Pupils build a small drone whose four arms each need a link between fuselage and motor. Make 80,000 a year. Measure s outward from the fuselage's outer pin, and heights from the link's top face.

- Fuselage lug on top: pins at s = 0 and −8 mm.
- Motor holder on top: pins at s = 16 and 24 mm. Its round sleeve starts at s = 28.7 mm and reaches below the top face.
- A leg tray presses on from below. Its seat is 7.8 mm down, its walls are 8.0 mm apart and end at s = −12 mm, and its split peg, 5.1 mm across, enters at s = 8 mm.
- Pins are 4.8 mm, for 4.9 mm holes. Collar halves, 6 x 0.75 mm, sink into the top face; the lips open 7 mm down.
- Worst load: a level push of 15 N, 22.7 mm above the top face, from any side.
- Indoor use; it must fit the pupils' 7.8 mm brick beams.

Everything that joins this link sits on an 8 mm pitch, so it becomes a five-hole brick beam, 39.8 mm long and 7.8 wide and high. I mould it in ABS, stiff enough here and kind to snap pins.

Each hole is 4.9 mm, with a 6.2 x 0.8 counterbore at both faces for collar and lips. The beam is therefore the same either way up.

Solid plastic between the holes would sink and cool slowly. Pockets 3.2 mm deep from each face leave a 1.4 mm web and side walls of about 1.1 mm.

Pushed along the arm, it bends about mid-height with 15 x (22.7 + 3.9) = 400 N mm. The section modulus is about 22 mm³, at a hole and at a pocket alike. That gives 18 MPa, under half of what ABS stands. Twist from a side push must be tested.

The mould parts at half height, with 0.6° of draft.

The model, in build123d:

```python
"""Arm beam. x is the brief's s; z = 0 is the underside, so the brief's top face lies at z = 7.8."""

import functools
import math
from build123d import *

PITCH = 8
HOLE_D, CBORE_D, CBORE_H = 4.9, 6.2, 0.8
BEAM_W, BEAM_H = 7.8, 7.8
RING_D, POCKET_W = 7.2, 5.6
POCKET_H = 3.2
DRAFT = 0.6
BEAM_HOLES = [k * PITCH for k in range(-1, 4)]
PEG_S = BEAM_HOLES[2]


def tan(angle):
    return math.tan(math.radians(angle))


def level(z):
    return Plane.XY.offset(z)


def span(xs, ys):
    """A rectangle between two values of each coordinate."""
    with BuildSketch() as sketch:
        with Locations(((xs[0] + xs[1]) / 2, (ys[0] + ys[1]) / 2)):
            Rectangle(abs(xs[1] - xs[0]), abs(ys[1] - ys[0]))
    return sketch.sketch


@functools.cache
def pin_hole():
    """The room of a pin hole with its two counterbores, from z = 0 to a beam's height."""
    mouth = HOLE_D / 2 + (BEAM_H / 2 - CBORE_H) * tan(DRAFT)
    with BuildPart() as hole:
        with BuildSketch(Plane.XZ):
            Polygon((0, 0), (CBORE_D / 2, 0), (CBORE_D / 2 - 0.03, CBORE_H), (mouth, CBORE_H), (HOLE_D / 2, BEAM_H / 2), (mouth, BEAM_H - CBORE_H),
                    (CBORE_D / 2 - 0.03, BEAM_H - CBORE_H), (CBORE_D / 2, BEAM_H), (0, BEAM_H), align=None)
        revolve(axis=Axis.Z)
    return hole.part


def waist(width, ring, far=PITCH, far_ring=None):
    """The hourglass between the ring round a hole at the origin and the next one."""
    with BuildSketch() as sketch:
        add(span((0, far), (-width / 2, width / 2)))
        Circle(ring / 2, mode=Mode.SUBTRACT)
        with Locations((far, 0)):
            Circle((far_ring or ring) / 2, mode=Mode.SUBTRACT)
    return sketch.sketch


@functools.cache
def beam_pockets(far=PITCH, far_ring=None):
    """The two pockets that core out a beam between two holes."""
    with BuildPart() as pockets:
        extrude(waist(POCKET_W, RING_D, far, far_ring), POCKET_H, taper=DRAFT)
        mirror(about=level(BEAM_H / 2))
    return pockets.part


with BuildPart() as beam:
    with BuildSketch(level(BEAM_H / 2)):
        with Locations((PEG_S, 0)):
            SlotCenterToCenter(BEAM_HOLES[-1] - BEAM_HOLES[0], BEAM_W)
    extrude(amount=BEAM_H / 2, taper=DRAFT, both=True)
    with Locations([(s, 0) for s in BEAM_HOLES]):
        add(pin_hole(), mode=Mode.SUBTRACT)
    with Locations([(s, 0) for s in BEAM_HOLES[:-1]]):
        add(beam_pockets(), mode=Mode.SUBTRACT)

result = beam.part
```
